A small air brake pushes a round pad out of its cylinder against a disc. We need the plate that closes the cylinder's mouth and steadies the pad.

Requirements, measured from the pad's axis, with x pointing away from the joint:
- The cylinder's face spans x = −30 to 38 and is 62 mm wide; its bore is 50 mm. Two flutes of 6 mm radius cut 3 mm into its edge at x = 38, at y = ±13.
- Pad and stem, both 22 mm in diameter, slide through the plate.
- The disc drags the pad sideways with up to 570 N.
- A coil spring, 27 mm inside and 32 mm outside, pushes on the plate's inner side with about 100 N.
- M4 screws at (−24, ±25) hold the plate; M6 screws at (29, ±17) pass through it and clamp the brake's other jaw.
- The disc's near face is 10 mm from the cylinder's face.
- 240 a year.

Sideways drag is what sizes this plate. At 4 mm thick, the pad's hole bears on 22 × 4 mm, so 570 N gives 6.5 MPa. That is light for mild steel, and 6 mm remains to the disc.

The hole is 22.4 mm, which lets pad and stem slide with 0.2 mm of play all round. It is also smaller than the spring's 27 mm inside diameter, so the same edge gives the spring a full seat.

The outline follows the cylinder's face, 68 × 62 mm, with its two shallow flutes. Clearance holes of 4.5 and 6.6 mm take the four screws. The M6 pair clamps the plate between body and jaw, but does not centre it: on its M4 screws the plate can shift 0.25 mm, more than the pad's 0.2 mm of play. So the hole is centred round the pad with strips of 0.15 mm shim before the M4 screws are tightened, and the jaw goes on after that.

Everything is a flat profile with through holes, so it is laser-cut from S235. Tumbling removes the burrs that would scrape the pad, and blackening finishes it.

The model, in CadQuery:

```python
"""Pad guide."""

import cadquery as cq

CLEAR = {3: 3.4, 4: 4.5, 5: 5.5, 6: 6.6, 8: 9, 10: 11, 12: 13.5, 16: 18}  # ISO 273 medium, except M16, which is 17.5 there
ARM_CAL = dict(piston=50, ring=45, inner=30, outer=38, w=62, jaw=(29, 34), front=(-24, 50), mount=50)
CAL_FLUTE = (6, 3, 26)  # radius, depth, spacing
GUIDE_T = 4
PAD_D = 22


def pair(x, apart):
    return [(x, side * apart / 2) for side in (-1, 1)]


def caliper_plate(cal, inner, thickness):
    r, deep, apart = CAL_FLUTE
    return (
        cq.Workplane("XY", origin=(-inner, 0, 0))
        .box(inner + cal["outer"], cal["w"], thickness, centered=(False, True, False))
        .edges("|Z")
        .fillet(1)
        .faces(">Z")
        .workplane(origin=(0, 0, thickness))
        .pushPoints(pair(cal["outer"] + r - deep, apart))
        .hole(2 * r)
    )


cal = ARM_CAL

guide = (
    caliper_plate(cal, cal["inner"], GUIDE_T)
    .faces(">Z")
    .workplane(origin=(0, 0, GUIDE_T))
    .pushPoints([(0, 0)])
    .hole(PAD_D + 0.4)
    .pushPoints(pair(*cal["jaw"]))
    .hole(CLEAR[6])
    .pushPoints(pair(*cal["front"]))
    .hole(CLEAR[4])
)

result = guide
```
